- Carries the short vertical rail on which a screwdriver floats, on a moving nut housing.
- Datum: x from the middle, y forward from the housing's front, z up from its lower edge.
- Housing: four M4 screws at x ±17.5, z 10 and 32.
- Rail: 12 wide, 100 long, z -97 to 3, foot at y 7; M3 screws at z -84.5, -59.5, -34.5, -9.5.
- Limit rod: M4, hangs from z 0 at x -30, y 8; pulls 30 N.
- Driver's arm: x -36 to -15, from y 2 forward, top at z -25; must stop after rising 6.
- Fork sensor on a face at x 14: M3 at y 4, z -21 and -5.
- A cover passes at y 13.5.
- Blocked bit: 340 N upward at y 55.
- 300 a year.

A blocked bit sets the thickness. It bends the plate with 340 N × 51 mm = 17 N m. I take the narrowest width, 25 mm, with 7 mm left under the rail's groove and one M3 hole taken out. That gives about 96 MPa, well below the yield of 6061-T6, so the plate is 8 mm thick.

The rail lies in a groove 12.2 mm wide and 1 mm deep, which sets it upright without a gauge. Above, the plate widens for the four housing screws.

On the left a step at z -19 meets the driver's arm after exactly 6 mm. Beside it a lug, thickened to 12.5 mm, surrounds the rod's M4 thread and still clears the cover by 1 mm. The right edge is the sensor's seat.

The plate is milled from bar, and the threads in its edges are cut in a jig. It is anodised black.

CAD program (CadQuery, mm):

```python
"""Float plate. Carries the float rail, the float sensor and the limit rod; its step ends the driver's float.

Here y runs to the rear, with the housing's front at y -56, and the housing's lower edge is at z 68:
the brief's y is -56 - y, and its z is z - 68.
"""

import math
import cadquery as cq

DOWN = (0, 0, -1)
RIGHT = (1, 0, 0)
SIDES = (-1, 1)
PITCH = {3: 0.5, 4: 0.7, 5: 0.8, 6: 1.0, 8: 1.25}
CLEAR = {3: 3.4, 4: 4.5, 5: 5.5, 6: 6.6, 8: 9}
DRILL_POINT = 140
SENSOR_SCREWS_Y = (-8, 8)
MGN12C = dict(w=12, h=8, pitch=25, screw=3, sink=(6, 4.5), W=27, H=13, L=34.7, gap=3, holes=(20, 15), thread=3, deep=3.5)
MGN12H = MGN12C | dict(L=45.4, holes=(20, 20))  # its block bears 36 N m; a blocked bit asks 23: 17 from its reach forward, 6 from the step's place beside it
FLOAT_SEAT_W = 12.2
FLOAT_RAIL_L = 100
SLIDE_HALF = 23
SLIDE_Y = (-24, -16)
HOUSING_Y, HOUSING_Z = (-56, SLIDE_Y[0]), (68, 126)
HOUSING_SCREWS = [(s * 17.5, z) for s in SIDES for z in (78, 100)]
FLOAT_PLATE_X, FLOAT_PLATE_Y, FLOAT_LUG_Y = (-11, 14), (-64, HOUSING_Y[0]), -68.5
FLOAT_SEAT_Y, FLOAT_RAIL_Z, FLOAT = -63, 21, 6
FLOAT_SENSOR = (-60, 55)
DRIVER_Z = (43, 147)
LIMIT_ROD = (-30, -64)


def span(size, middle=0):
    return middle - size / 2, middle + size / 2


def slab(xs, ys, zs):
    """A block between two x, two y and two z."""
    size = [b - a for a, b in (xs, ys, zs)]
    return cq.Workplane("XY", origin=(xs[0], ys[0], zs[0])).box(*size, centered=False)


def tapped(spot, way, d, depth):
    """Blind threads: the pilot runs three pitches further."""
    r, end = (d - PITCH[d]) / 2, depth + 3 * PITCH[d]
    tip = end + r / math.tan(math.radians(DRILL_POINT / 2))
    thread = (
        cq.Workplane("XZ")
        .polyline([(0, 0), (d / 2, 0), (d / 2, -depth), (r, -depth), (r, -end), (0, -tip)])
        .close()
        .revolve(360, (0, 0, 0), (0, 1, 0))
    )
    return thread.val().moved(cq.Plane(origin=spot, normal=way).location)


def edges_at(corners):
    """Picks the edges whose middle lies at one of the corners (x, z)."""
    return lambda e: any(math.hypot(e.Center().x - x, e.Center().z - z) < 0.01 for x, z in corners)


def rail_holes(guide, length):
    count = int((length - guide["w"]) // guide["pitch"]) + 1
    return [(k - (count - 1) / 2) * guide["pitch"] for k in range(count)]


(front, rear), (left, right) = FLOAT_PLATE_Y, FLOAT_PLATE_X
foot, step, lug, top, lug_x = FLOAT_RAIL_Z - FLOAT_RAIL_L / 2, DRIVER_Z[0] + FLOAT, HOUSING_Z[0], 110, span(12, LIMIT_ROD[0])

outer_corners = [(left, foot), (right, foot), (SLIDE_HALF, lug + 3), (SLIDE_HALF, top), (lug_x[0], top)]
inner_corners = [(right, lug + 3), (-21, lug), (left, step)]

plate = (
    cq.Workplane("XZ", origin=(0, rear, 0))
    .polyline([(left, foot), (right, foot), (right, lug + 3), (SLIDE_HALF, lug + 3), (SLIDE_HALF, top),
               (lug_x[0], top), (lug_x[0], lug), (-21, lug), (-21, step), (left, step)])
    .close()
    .extrude(rear - FLOAT_LUG_Y)
    .edges("|Y").filter(edges_at(outer_corners)).fillet(2)
    .edges("|Y").filter(edges_at(inner_corners)).fillet(3.2)
)
plate = plate.cut(slab((lug_x[1], SLIDE_HALF), (FLOAT_LUG_Y, front), (foot, top)))
plate = plate.cut(slab(span(FLOAT_SEAT_W), (front, FLOAT_SEAT_Y), (foot, top)))

screws = (
    cq.Workplane("XZ", origin=(0, rear, 0))
    .pushPoints(HOUSING_SCREWS)
    .circle(CLEAR[4] / 2)
    .extrude(rear - front)
)
rail_screws = (
    cq.Workplane("XZ", origin=(0, rear, 0))
    .pushPoints([(0, FLOAT_RAIL_Z + z) for z in rail_holes(MGN12H, FLOAT_RAIL_L)])
    .circle(3 / 2)
    .extrude(rear - FLOAT_SEAT_Y)
)
plate = plate.cut(screws).cut(rail_screws)

for z in SENSOR_SCREWS_Y:
    plate = plate.cut(tapped((right, FLOAT_SENSOR[0], FLOAT_SENSOR[1] + z), RIGHT, 3, 6))
plate = plate.cut(tapped((*LIMIT_ROD, lug), DOWN, 4, 10))

result = plate
```
